Foot of a robot arm, with wiring inside. Datum: floor and column axis, x rearward.
- Floor: four M16 bolts, 356 mm circle, on the diagonals.
- Column reducer: 184 mm output, face z 157, nine M12 on 144 mm from 15°; grease port at radius 72, 75°; a 94 mm tube flange hangs below.
- Stop block, 44 x 24 mm: face x −113, z 147, two M10 22 apart; 33 kN sideways.
- Connector plate: x 247, z 64, M4 at 112 x 84.
- Battery panel: centre (200, 65, 67), M4 at 71 x 66.
- Tray: 284 mm, z 12, four M4 on 266 mm.
- Cable bracket: z 134, radius 86 at −45°, two M5 14 apart.
- Zero pin: 8 mm, radial, rear, z 135.
- Earth, both facing +y: M5 screw inside the box at (200, −48, 44); M6 outside at (0, 146, 45) for the site's bond.
- Turning parts sweep radius 132 to 168 above z 126.
- Tilting moment 2,800 Nm; lifting load 196 kg.
- 400 a year.

The part is a closed room that must also be stiff, so I cast it in ductile iron with a sand core. At 400 a year a pattern pays and a weldment doesn't.

A cone with walls of about 12 mm runs from 316 mm across at the floor to about 244 mm at the top, which keeps it inside the sweeping parts. The reducer sits in a 3 mm deep pilot on 23 mm of iron, and a 100 mm hole lets the tube's flange through.

Four 19 mm feet carry the floor bolts. With the arm over one foot, tilting asks 2,800 / 0.356 = 7.9 kN of the opposite bolt. Beside each bolt are a dowel hole and an M10 thread for a lifting eye.

The stop block is let into a slot, whose sides take the 33 kN instead of the screws. A box at the rear carries plate and panel, with the zero pin's lug on its roof. A ledge all round seats the tray. Grease enters at a plug in the skirt and rises through drilled ways to the reducer's port.

The part in build123d (millimetres):

```python
"""Base."""

import math
from collections import namedtuple
from functools import cache
from build123d import *

SHOULDER_OFFSET, SHOULDER_HEIGHT = 155, 425
ARM_LENGTH = 670
ELBOW_RISE = 145
FOREARM_LENGTH = 715
STOCK = 2.5  # machining stock on the castings
DRAFT = 1
LEAD = 0.5  # lead-in chamfer
PITCH = {3: 0.5, 4: 0.7, 5: 0.8, 6: 1, 8: 1.25, 10: 1.5, 12: 1.75}
CLEAR = {3: 3.4, 4: 4.5, 5: 5.5, 6: 6.6, 8: 9, 10: 11, 12: 13.5, 16: 18}
DRILL_POINT = 140
FOOT_PAD, FOOT_TOP, FOOT_REACH, FOOT_ROOT, FOOT_TIP_W, FOOT_ROOT_W = 4, 19, 200, 130, 62, 100
ANCHOR_CIRCLE, ANCHOR_PIN_SPAN = 356, 46  # four M16 floor bolts, each between a dowel and the thread for a DIN 580 M10 eyebolt
SKIRT_R, SKIRT_TOP_R, SKIRT_WALL, BASE_TOP = 158, 122, 12, 160
BASE_CEILING, BASE_BOLT_SEAT, BASE_PAD_R, BASE_HOLE_R = 138, 134, 108, 50
BOX_END, BOX_W, BOX_TOP, BOX_WALL = 247, 126, 117, 9
BOX_MOUTH = (100, 76)
ZERO_LUG_X, ZERO_LUG, ZERO_PIN_Z = 187, (10, 40, 148), 135
PLATE_Z = 64
PLATE_SCREWS = (112, 84)
EARTH_AT, EARTH_STUD_AT = (200, -48, 44), (0, 146, 45)
GREASE_WAY_D, GREASE_PORT, GREASE_WAY_Z, BASE_PLUG_Y = 5, (72, 75), 147, 121  # from the skirt up through the carrier of reducer 1
TRAY, TRAY_SEAT, TRAY_PCD = (284, 2), 12, 266  # closes the base under the loop of the harness
TRAY_LEDGE = 5
PANEL_AT, PANEL, PANEL_SCREWS, PANEL_WINDOW = (200, 65, 67), (84, 88, 4), (71, 66), (60, 76)  # battery panel
BASE_STOP, BASE_STOP_SEAT, BASE_STOP_Z, BASE_STOP_SCREWS, STOP_CORNER = (44, 24, 45), 113, 147, 22, 5
BASE_STOP_BOSS = (26, 64)  # behind the slot that holds the stop
MOTOR_1_ANGLE = -45
BARREL_FRONT = -140
DISC_BACK = 63
BELT_PORT = (-42, 81, 187)
RING_GAP = 1
NOSE = 70
NOSE_RING_T = 11
Reducer = namedtuple("Reducer", "flange_d flange pcd count screw body_d body out_d out out_pcd out_count out_screw bore")
REDUCER = {
    1: Reducer(250, (0, 22), 233, 14, 10, 208, (-14, 34), 184, (-14, 41), 144, 9, 12, 64),  # hollow cycloidal
    2: Reducer(204, (0, 22), 186, 16, 8, 168, (-20, 34), 152, (-20, 39), 116, 12, 10, 24),  # cycloidal
    3: Reducer(160, (0, 18), 146, 16, 6, 130, (-15, 35), 118, (-15, 40), 84, 9, 10, 24),  # cycloidal
    4: Reducer(147, (0, 11), 132, 12, 5, 115, (-32.5, 22), 97, (2, 25), 72, 12, 5, 45),  # hollow strain wave
    5: Reducer(93, (-8, 0), 82, 8, 4, 72, (-9, 25), 56, (12, 28), 44, 8, 4, 14),  # strain wave
    6: Reducer(79, (0, 10), 71, 8, 4, 62, (-3, 34), 46, (20, 37), 30, 6, 4, 18),  # strain wave
}
REDUCER_1_SEAT, REDUCER_2_SEAT, REDUCER_5_SEAT = 198, 62, -58
CARRIER_PILOT, OUTPUT_PILOT = 3, 2  # how deep the outputs sit in their links
BRACKET_W = 30
BRACKET_FOOT = 30
BRACKET_SCREWS = (14, 21)
BASE_BRACKET_AT = (107, -45)


def at_x(x, way=1, y=0, z=0):
    return Plane((x, y, z), (0, 1, 0), (way, 0, 0)).location


def at_y(y, way=1, x=0, z=0):
    return Plane((x, y, z), (1, 0, 0), (0, way, 0)).location


def at_z(z, way=1, x=0, y=0):
    return Plane((x, y, z), (1, 0, 0), (0, 0, way)).location


def polar(r, angle):
    return r * math.cos(math.radians(angle)), r * math.sin(math.radians(angle))


def circle_of(frame, pcd, count):
    """A bolt circle that straddles the frame's x axis."""
    return [frame * Pos(*polar(pcd / 2, (k + 0.5) * 360 / count)) for k in range(count)]


def corners_of(frame, w, h):
    return [frame * Pos(i * w / 2, j * h / 2) for i, j in ((1, 1), (-1, 1), (-1, -1), (1, -1))]


def pair_of(frame, span):
    return [frame * Pos(i * span / 2, 0) for i in (-1, 1)]


def lifted(places, z):
    return [place * Pos(0, 0, z) for place in places]


def within(frames, places):
    return [frame * place for frame in frames for place in places]


def output_circle(axis, frame):
    return circle_of(frame, REDUCER[axis].out_pcd, REDUCER[axis].out_count)


HERE, FLIP = Location(), Rot(180, 0, 0)
SHOULDER = Pos(-SHOULDER_OFFSET, 0, SHOULDER_HEIGHT)
ELBOW = SHOULDER * Pos(0, 0, ARM_LENGTH)
WRIST = ELBOW * Pos(-FOREARM_LENGTH, 0, ELBOW_RISE)
PLATE_FRAME = at_x(BOX_END, z=PLATE_Z)
PANEL_FRAME = at_y(PANEL_AT[1], 1, PANEL_AT[0], PANEL_AT[2])
BASE_STOP_FRAME = at_x(-BASE_STOP_SEAT, -1, z=BASE_STOP_Z)
EARTH_PLACE, EARTH_STUD_PLACE, BELT_PORT_PLACE = (at_y(y, 1, x, z) for x, y, z in (EARTH_AT, EARTH_STUD_AT, BELT_PORT))
GREASE_PORT_PLACE = at_z(BASE_TOP - CARRIER_PILOT, 1, *polar(*GREASE_PORT))
BASE_PLUG_PLACE = at_y(BASE_PLUG_Y, 1, polar(*GREASE_PORT)[0], GREASE_WAY_Z)
TRAY_FRAME, TRAY_HOLES = at_z(TRAY_SEAT, -1), circle_of(HERE, TRAY_PCD, 4)
OUTPUT_4_X = BARREL_FRONT - RING_GAP - OUTPUT_PILOT
REDUCER_4_SEAT = OUTPUT_4_X + REDUCER[4].out[1]
SEAT = {
    1: Rot(0, 0, MOTOR_1_ANGLE) * at_z(REDUCER_1_SEAT, -1),
    2: SHOULDER * at_y(REDUCER_2_SEAT),
    3: ELBOW * at_y(DISC_BACK),
    4: ELBOW * at_x(REDUCER_4_SEAT, -1, z=ELBOW_RISE),
    5: WRIST * at_y(REDUCER_5_SEAT),
    6: WRIST * at_x(-NOSE - NOSE_RING_T, -1),
}
OUTPUT = {axis: SEAT[axis] * Pos(0, 0, REDUCER[axis].out[1]) for axis in SEAT}
BRACKET_HOLES = pair_of(Pos(0, BRACKET_SCREWS[1]), BRACKET_SCREWS[0])
BASE_BRACKET = Rot(0, 0, BASE_BRACKET_AT[1]) * at_z(BASE_BOLT_SEAT, -1, BASE_BRACKET_AT[0]) * Rot(0, 0, 90)
Holes = namedtuple("Holes", "places d depth kind pitch", defaults=("drilled", 0))
Recess = namedtuple("Recess", "places w h corner height lead", defaults=(2 * STOCK, 0))
Rebate = namedtuple("Rebate", "places w h corner height width")


def tapped(places, d, depth, pitch=None):
    return Holes(places, d, depth, "tapped", pitch or PITCH[d])


def clearance(places, screw, depth):
    return Holes(places, CLEAR[screw], depth + 1)


def faced(places, d, height=2 * STOCK):
    return Recess(places, d, d, d / 2, height)


def bored(mouth, d, depth, lead=LEAD):
    return Recess(lifted([mouth], -depth), d, d, d / 2, depth, lead)


def drilled_size(holes):
    """The drill's diameter and the depth of its point."""
    d = {"tapped": round(holes.d - holes.pitch, 1), "reamed": holes.d - 0.2}.get(holes.kind, holes.d)
    run_out = {"tapped": 2 * holes.pitch, "reamed": 1}.get(holes.kind, 0)
    return d, holes.depth + run_out + d / 2 / math.tan(math.radians(DRILL_POINT / 2))


def outline(points, plane=Plane.XZ):
    """A closed outline through points; a third number rounds that corner."""
    with BuildSketch(plane, mode=Mode.PRIVATE) as sketch:
        with BuildLine():
            Polyline(*[p[:2] for p in points], close=True)
        make_face()
        for x, y, radius in [p for p in points if len(p) == 3]:
            fillet(sketch.vertices().sort_by_distance((x, y, 0))[0], radius)
    return sketch.sketch


def revolved(points, frame=HERE, mode=Mode.ADD):
    """Revolves the section (r, z) about the frame's z axis."""
    revolve(outline(points).moved(frame), Axis(frame), mode=mode)


def round_bar(d, z0, z1, frame=HERE, mode=Mode.ADD):
    with Locations(frame * Pos(0, 0, (z0 + z1) / 2)):
        Cylinder(d / 2, abs(z1 - z0), mode=mode)


def rounded_block(frame, w, h, corner, height, edge=0, draft=0, mode=Mode.ADD):
    """A block that stands on the frame, with round corners and a rounded top edge."""
    with BuildPart(mode=Mode.PRIVATE) as block:
        with BuildSketch():
            if corner == w / 2:
                Circle(corner)
            elif corner == h / 2:
                SlotOverall(w, h)
            else:
                RectangleRounded(w, h, corner)
        extrude(amount=height, taper=draft)
        if edge:
            fillet(block.edges().group_by(Axis.Z)[-1], edge)
    add(block.part.moved(frame), mode=mode)


def cutter(feature):
    """The metal that one machined feature takes away."""
    with BuildPart(mode=Mode.PRIVATE) as cut:
        if isinstance(feature, Rebate):
            w, h, corner, height, width = feature[1:]
            rounded_block(HERE, w + 2 * width, h + 2 * width, corner + width, height + STOCK)
            rounded_block(HERE, w, h, corner, height + STOCK, mode=Mode.SUBTRACT)
        elif isinstance(feature, Recess) and feature.w > 2 * feature.corner:
            rounded_block(HERE, *feature[1:5])
        elif isinstance(feature, Recess):
            r, top, lead = feature.corner, feature.height, feature.lead
            revolved([(0, 0), (r, 0), *([(r, top - lead)] if lead else []), (r + lead, top), (0, top)])
        elif feature.kind == "flat":
            round_bar(feature.d, -feature.depth, 1)
        elif feature.kind == "sunk":
            revolved([(0, 1), (feature.d / 2 + 1, 1), (0, -feature.d / 2)])
        else:
            (d, tip), r = drilled_size(feature), feature.d / 2
            pilot = [(d / 2, -feature.depth), (d / 2, d / 2 / math.tan(math.radians(DRILL_POINT / 2)) - tip)] if d < feature.d else []
            revolved([(0, 1), (r, 1), (r, -feature.depth), *pilot, (0, -tip)])
    return cut.part


def machine(features):
    """Cuts the listed features into the part that is being built, one after the other."""
    for feature in features.values():
        tool = cutter(feature)
        with Locations(*feature.places):
            add(tool, mode=Mode.SUBTRACT)


def blend(part, radius, keep=lambda edge: True):
    """Fillets the inside corners that the last feature made with the rest of the casting."""
    fillet([edge for edge in part.edges(Select.NEW) if keep(edge)], radius)


FEET = [Rot(0, 0, 45 + 90 * k) * Pos(ANCHOR_CIRCLE / 2, 0, FOOT_TOP) for k in range(4)]
FOOT_PIN, FOOT_EYE = pair_of(Rot(0, 0, 90), ANCHOR_PIN_SPAN)
BASE_FEATURES = {
    "foot soles": faced(within(FEET, [at_z(-FOOT_TOP, -1, -10)]), 116),
    "carrier bolt seat": faced([at_z(BASE_BOLT_SEAT, -1)], 2 * BASE_PAD_R + 4),
    "bracket seat": Recess([BASE_BRACKET * Pos(0, BRACKET_FOOT / 2)], BRACKET_W + 8, BRACKET_FOOT + 8, 11),
    "bracket screws": tapped(within([BASE_BRACKET], BRACKET_HOLES), 5, 10),
    "tray seats": faced([TRAY_FRAME], TRAY[0] + 4, TRAY_SEAT),
    "tray screws": tapped(within([TRAY_FRAME], TRAY_HOLES), 4, 9),
    "earth seats": Holes(lifted([EARTH_PLACE, EARTH_STUD_PLACE], 6), 18, 6, "flat"),
    "earth screw": tapped([EARTH_PLACE], 5, 9),
    "earth stud": tapped([EARTH_STUD_PLACE], 6, 13),
    "top face": faced([at_z(BASE_TOP)], 2 * SKIRT_TOP_R + 8),
    "carrier pilot": bored(at_z(BASE_TOP), REDUCER[1].out_d, CARRIER_PILOT),
    "carrier bolts": clearance(output_circle(1, OUTPUT[1] * FLIP), 12, BASE_TOP - BASE_BOLT_SEAT),
    "floor bolt seats": Holes(FEET, 32, 2, "flat"),
    "floor bolts": clearance(FEET, 16, FOOT_TOP),
    "floor dowels": Holes(within(FEET, [FOOT_PIN]), 8, FOOT_TOP + 1, "reamed"),
    "lifting eyes": tapped(within(FEET, [FOOT_EYE]), 10, FOOT_TOP + STOCK + 3),
    "grease port": Holes([GREASE_PORT_PLACE], GREASE_WAY_D, BASE_TOP - CARRIER_PILOT - GREASE_WAY_Z + 1),
    "plug seat": Holes(lifted([BASE_PLUG_PLACE], 7), 14, 7, "flat"),
    "plug": tapped([BASE_PLUG_PLACE], 8, 10, 1),
    "grease way": Holes([BASE_PLUG_PLACE], GREASE_WAY_D, round(BASE_PLUG_Y - polar(*GREASE_PORT)[1]) + 3),
    "plate seat": Recess([PLATE_FRAME * Pos(0, -3)], BOX_W + 24, BOX_TOP + 20, 11),
    "plate screws": tapped(corners_of(PLATE_FRAME, *PLATE_SCREWS), 4, 9),
    "zero pin hole": Holes([at_x(ZERO_LUG_X + ZERO_LUG[0] / 2, z=ZERO_PIN_Z)], 8, ZERO_LUG[0] + 2, "reamed"),
    "panel seat": Recess([PANEL_FRAME], PANEL[0] + 6, PANEL[1] + 6, 11),
    "panel screws": tapped(corners_of(PANEL_FRAME, *PANEL_SCREWS), 4, 8),
    "stop seat": Recess([BASE_STOP_FRAME * Pos(0, -6)], BASE_STOP[0], BASE_STOP[1] + 12, STOP_CORNER, 16),
    "stop screws": tapped(pair_of(BASE_STOP_FRAME, BASE_STOP_SCREWS), 10, 19),
}


@cache
def base_casting():
    with BuildPart() as base:
        revolved([(0, FOOT_PAD), (SKIRT_R, FOOT_PAD), (SKIRT_TOP_R, BASE_TOP + STOCK), (0, BASE_TOP + STOCK)])
        rounded_block(at_z(FOOT_PAD, 1, (BOX_END + 4) / 2), BOX_END + 4, BOX_W, 3, BOX_TOP - FOOT_PAD, 2.5, DRAFT)  # connector box
        blend(base, 14, lambda edge: edge.center().Z > FOOT_PAD + 1)
        foot = [(FOOT_ROOT, -FOOT_ROOT_W / 2), (FOOT_REACH, -FOOT_TIP_W / 2, 8), (FOOT_REACH, FOOT_TIP_W / 2, 8), (FOOT_ROOT, FOOT_ROOT_W / 2)]
        with BuildPart(mode=Mode.PRIVATE) as lug:
            extrude(outline(foot, Plane.XY.offset(FOOT_PAD)), FOOT_TOP - FOOT_PAD, taper=2 * DRAFT)
            fillet(lug.edges().group_by(Axis.Z)[-1], 2)
        with PolarLocations(0, 4, 45) as corners:
            add(lug.part)
        blend(base, 5, lambda edge: edge.center().Z > FOOT_PAD + 1)
        for corner in corners:  # soles
            extrude(outline(foot, Plane(corner * at_z(FOOT_PAD, -1))), FOOT_PAD + STOCK, taper=2 * DRAFT)
        rounded_block(at_z(BOX_TOP - 1, 1, ZERO_LUG_X), ZERO_LUG[0] + 1, ZERO_LUG[1], 4, ZERO_LUG[2] - BOX_TOP, 3, DRAFT)
        blend(base, 3)
        rounded_block(PANEL_FRAME * Pos(0, 0, -8), *PANEL[:2], 5, 8 + STOCK)
        revolved([(0, -STOCK - 1), (SKIRT_R - SKIRT_WALL + 1, -STOCK - 1), (SKIRT_TOP_R - SKIRT_WALL + 6, BASE_CEILING, 4), (BASE_PAD_R + 1, BASE_CEILING, 2),
                  (BASE_PAD_R, BASE_BOLT_SEAT - STOCK), (BASE_HOLE_R + 1, BASE_BOLT_SEAT - STOCK), (BASE_HOLE_R, BASE_TOP + 5), (0, BASE_TOP + 5)], mode=Mode.SUBTRACT)
        rounded_block(at_x(BASE_PAD_R, z=(BOX_TOP + FOOT_PAD) / 2), BOX_W - 2 * BOX_WALL - 2, BOX_TOP - FOOT_PAD - 2 * BOX_WALL, 8, BOX_END - 13 - BASE_PAD_R, 4, mode=Mode.SUBTRACT)
        rounded_block(PLATE_FRAME * Pos(0, 0, -20), *BOX_MOUTH, 6, 30, mode=Mode.SUBTRACT)
        rounded_block(PANEL_FRAME * Pos(0, 0, -20), *PANEL_WINDOW, 5, 30, mode=Mode.SUBTRACT)
        rounded_block(at_z(BASE_CEILING + 1, -1, -BASE_PAD_R), *BASE_STOP_BOSS, 4, BASE_CEILING + 1 - BASE_BOLT_SEAT + STOCK)
        revolved([(0, -8), (8.5, -8), (8, STOCK), (0, STOCK)], EARTH_PLACE)
        ledge, wall = TRAY[0] / 2 - TRAY_LEDGE, SKIRT_R - SKIRT_WALL + 2  # the tray lies on it all round, and shuts the wiring room from below
        revolved([(ledge, TRAY_SEAT - STOCK), (wall, TRAY_SEAT - STOCK), (wall, TRAY_SEAT + 2 * TRAY_LEDGE), (ledge, TRAY_SEAT + TRAY_LEDGE)])
        for angle in range(45, 360, 90):  # bosses for the tray
            rounded_block(Rot(0, 0, angle) * at_z(TRAY_SEAT - STOCK, 1, TRAY_PCD / 2 + 5), 22, 12, 6, 18)
    return base.part


with BuildPart() as base:
    add(base_casting())
    machine(BASE_FEATURES)

result = base.part
```
